This part carries two ceramic guide bushes for a live 2.5 mm tube electrode and is clamped in an EDM drill's arm. Heights are from the arm's underside, up positive.

- Arm: 6 mm H7 bore, taking a 9 mm shank. An M4 screw with a 2.5 mm flat tip presses at +5 with up to 1,250 N; the part must still come out afterwards.
- Nose face: −21. Stay within 10 mm diameter below the arm.
- Bushes: both Ø5.01 ±0.002, one from −20.9 to −16.9, the other from +6.9 to +8.9. Each takes 50 N downward and must sit within 0.005 of the shank's axis, with no aligning by hand.
- The lower bush has a Ø3.5 funnel mouth at −16.9, which must catch the tube.
- Metal stays 0.3 mm from the tube.
- Knock: 150 N sideways at −19.5.

Deionised water and sludge get inside and must rinse out. We need 5,000 a year.

Water and small bores suggest free-cutting 303 stainless, turned from bar in two grips, then ground and passivated.

Ground Ø5 JS5 seats grip the Ø5.01 bushes once the warmed body cools, and centre them. Each seat ends in a ledge. The passage between is Ø3.3: 0.4 mm clear of the tube, yet narrower than the funnel below.

Two bands locate the shank. The lower is 5.994; the upper is 5.988, as its bush will swell it. Between them a Ø5.7 waist gives the screw 1.2 mm of steel and leaves about 0.15 mm a side for its burr.

A Ø8 barrel forms the shoulder. The undercut beside it lets the shoulder seat flat, but leaves a Ø5.5 neck. The knock puts about 3,000 N mm on it, or 210 N/mm², and more at the root radius, so the bar is cold-drawn to a 400 N/mm² yield.

A Ø1.3 hole through both walls, 12 mm below the shoulder, lets water and air through.

CAD program (OpenSCAD, mm):

```openscad
// Body. Sleeve of cold-drawn stainless bar (the neck needs a yield of 400 MPa), standing on its nose.

$fn = 96;

ARM_BORE_D = 6;  // the machine's guide arm, ISO 286 H7
LOWER_L = 4;
UPPER_L = 2;  // ends above the waist, clear of the clamp screw
RECESS = 0.1;  // the steel stands proud to shield the ceramic
BARREL_D = 8;
BARREL_L = 21;
SHANK_D = ARM_BORE_D - 0.006;  // two locating bands, ground to the middle of ISO 286 6 h7
SHANK_L = 9;
NOSE_L = 1.5;
NOSE_ANGLE = 30;
TOP_BAND_D = SHANK_D - 0.006;  // its insert swells it to the lower band's size
TOP_BAND_L = 1.9;
WAIST_D = 5.7;  // takes the arm's clamp screw
WAIST_L = 4.4;
LEAD_D = 5.9;  // lead-in step of the lower band
LEAD_L = 0.5;
UNDERCUT_D = 5.5;  // lets the shoulder seat flat
UNDERCUT_L = 0.8;
RAMP_ANGLE = 30;
END_R = 0.3;
ROOT_R = 0.25;
EDGE_R = 0.15;
SEAT_D = 5;
PASSAGE_D = 3.3;  // clear of the live tube and inside the lower funnel
VENT_D = 1.3;  // cooling hole through both walls
VENT_Z = 9;
VENT_ANGLE = 210;  // round the axis, from +X
LENGTH = BARREL_L + SHANK_L;
NOSE_D = BARREL_D - 2 * NOSE_L * tan(NOSE_ANGLE);
WAIST_TOP = LENGTH - TOP_BAND_L;
LEAD_TOP = WAIST_TOP - WAIST_L;
BAND_TOP = LEAD_TOP - LEAD_L;
UNDERCUT_TOP = BARREL_L + UNDERCUT_L;
LOWER_SEAT_L = LOWER_L + RECESS;
UPPER_SEAT_L = UPPER_L + RECESS;
ARC_STEPS = 8;  // facets of each fillet

function cone_length(large_d, small_d, angle = RAMP_ANGLE) =
    (large_d - small_d) / 2 / tan(angle);

function unit(v) = v / norm(v);

// The corner p between a and b, as the points of an arc of radius r
function fillet(a, p, b, r) =
    r == 0 ? [p] :
    let (
        u = unit(p - a),
        v = unit(b - p),
        side = sign(u.x * v.y - u.y * v.x),
        turn = acos(u * v),
        centre = p - u * r * tan(turn / 2) + side * r * [-u.y, u.x],
        start = atan2(u.y, u.x) - 90 * side
    )
    [for (i = [0 : ARC_STEPS])
        let (t = start + side * turn * i / ARC_STEPS)
        centre + r * [cos(t), sin(t)]];

// Polygon of [x, y, fillet radius] corners
module filleted_polygon(corners) {
    n = len(corners);
    xy = [for (c = corners) [c.x, c.y]];
    polygon([for (i = [0 : n - 1])
        each fillet(xy[(i + n - 1) % n], xy[i], xy[(i + 1) % n], corners[i][2])]);
}

module section() {
    filleted_polygon([
        [SEAT_D / 2, 0, EDGE_R],
        [NOSE_D / 2, 0, END_R],
        [BARREL_D / 2, NOSE_L, END_R],
        [BARREL_D / 2, BARREL_L, EDGE_R],
        [UNDERCUT_D / 2, BARREL_L, ROOT_R],
        [UNDERCUT_D / 2, UNDERCUT_TOP - cone_length(SHANK_D, UNDERCUT_D), 0],
        [SHANK_D / 2, UNDERCUT_TOP, 0],
        [SHANK_D / 2, BAND_TOP, 0],
        [LEAD_D / 2, BAND_TOP + cone_length(SHANK_D, LEAD_D), 0],
        [LEAD_D / 2, LEAD_TOP, 0],
        [WAIST_D / 2, LEAD_TOP + cone_length(LEAD_D, WAIST_D), 0],
        [WAIST_D / 2, WAIST_TOP - cone_length(TOP_BAND_D, WAIST_D), 0],
        [TOP_BAND_D / 2, WAIST_TOP, 0],
        [TOP_BAND_D / 2, LENGTH, END_R],
        // Passage, with an insert seat at each end
        [SEAT_D / 2, LENGTH, EDGE_R],
        [SEAT_D / 2, LENGTH - UPPER_SEAT_L, 0],
        [PASSAGE_D / 2, LENGTH - UPPER_SEAT_L, 0],
        [PASSAGE_D / 2, LOWER_SEAT_L, 0],
        [SEAT_D / 2, LOWER_SEAT_L, 0]
    ]);
}

module body() {
    difference() {
        rotate_extrude() section();

        // Cooling hole
        translate([0, 0, VENT_Z])
            rotate([0, 90, VENT_ANGLE])
                cylinder(d = VENT_D, h = 2 * BARREL_D, center = true);
    }
}

body();
```
